- Presses a glass sleeve, 3 mm in diameter, against a fixed jaw. It must not crush the glass, however hard the operator turns the screw.
- Datum: the sleeve's axis, 1.5 mm above a flat ledge 14 mm wide. The jaw slides on this ledge, which runs 20 mm to the front.
- Guide: an upright shoulder screw 9 mm in front of the axis, with a shoulder 4 mm across and 5 mm long under a 7 mm head.
- Push: an M3 thumb screw from the front, 2.45 mm above the ledge. It ends 15.5 mm in front of the axis when shut, and can push about 150 N.
- A rubber pad, 14 x 2.8 x 1.5 mm, is glued to the jaw's face and should be squeezed by 0.35 mm.
- The jaw opens 3 mm. Curing light comes from the front at 45°.
- 30 a year.

The glass is safe only if something other than the glass stops the jaw. A slot round the shoulder screw does that. It is 7 long and 4.1 wide, so the jaw moves 3 mm and the slot's front end meets the shoulder when shut. The jaw's face then stands 2.65 from the sleeve's axis, and the 1.5 pad is squeezed by 0.35. The screw's 150 N presses on 4 x 4.9 mm of the slot, about 8 MPa, which 6061 bears easily.

The jaw is 4.9 high under a 5 mm shoulder, so it slides with 0.1 of play and can't lift.

Above the pad the front leans back by 0.9 mm. A square front would shade the sleeve from the 45° light more than the pad does. But a lean of 1.5 would be too much: the front's top edge would stand 4.15 from the sleeve's axis and the slot's rear end only 4, so the slot would break out there, in a notch 1.5 wide and 0.2 high with feather edges. With 0.9 the top edge stands at 3.55, which leaves a wall of 0.45. Seen along the light, that edge is still 0.3 lower than the pad's, so it shades less than the pad.

Outline, back and slot are milled from a block in three set-ups.

The part in FreeCAD (millimetres):

```python
"""Sleeve jaw. Slides under the head of a shoulder screw; the slot's end meets that screw, so a hand can't crush the glass.

The origin is on the ledge, 1.5 below the sleeve's axis; Y runs to the rear.
"""

import FreeCAD as App
import Part
from FreeCAD import Vector

SLEEVE_D = 3
PEDESTAL_W = 14
JAW_L = 14
JAW_T = 4.9
JAW_SCREW_Y = -9
JAW_PAD_T, JAW_SQUEEZE, SHOULDER = 1.5, 0.35, (4, 5, 6)  # the shoulder screw's diameter, length and thread
JAW_FACE, JAW_STROKE = JAW_SQUEEZE - JAW_PAD_T - SLEEVE_D / 2, 3


def prism(corners, span):
    """An outline in y, z extruded along X, span to both sides of zero."""
    points = [Vector(-span, y, z) for y, z in corners]
    return Part.Face(Part.makePolygon(points + points[:1])).extrude(Vector(2 * span, 0, 0))


def slot(at, length, width, depth):
    """A slot with round ends, along Y and cut down from at; length is overall."""
    x, y, z = at
    r = width / 2
    s = length / 2 - r
    a, b = Vector(x + r, y - s, z), Vector(x + r, y + s, z)
    c, d = Vector(x - r, y + s, z), Vector(x - r, y - s, z)
    wire = Part.Wire([
        Part.LineSegment(a, b).toShape(),
        Part.Arc(b, Vector(x, y + s + r, z), c).toShape(),
        Part.LineSegment(c, d).toShape(),
        Part.Arc(d, Vector(x, y - s - r, z), a).toShape(),
    ])
    return Part.Face(wire).extrude(Vector(0, 0, -depth))


part = prism([(JAW_FACE, 0), (JAW_FACE, SLEEVE_D), (JAW_FACE - 0.9, JAW_T), (-SLEEVE_D / 2 - JAW_L, JAW_T), (-SLEEVE_D / 2 - JAW_L, 0)], PEDESTAL_W / 2)  # leans back for the light, and leaves a wall before the slot
part = part.cut(slot((0, JAW_SCREW_Y + JAW_STROKE / 2, JAW_T), SHOULDER[0] + JAW_STROKE, SHOULDER[0] + 0.1, JAW_T))

result = part
Part.show(result)
```
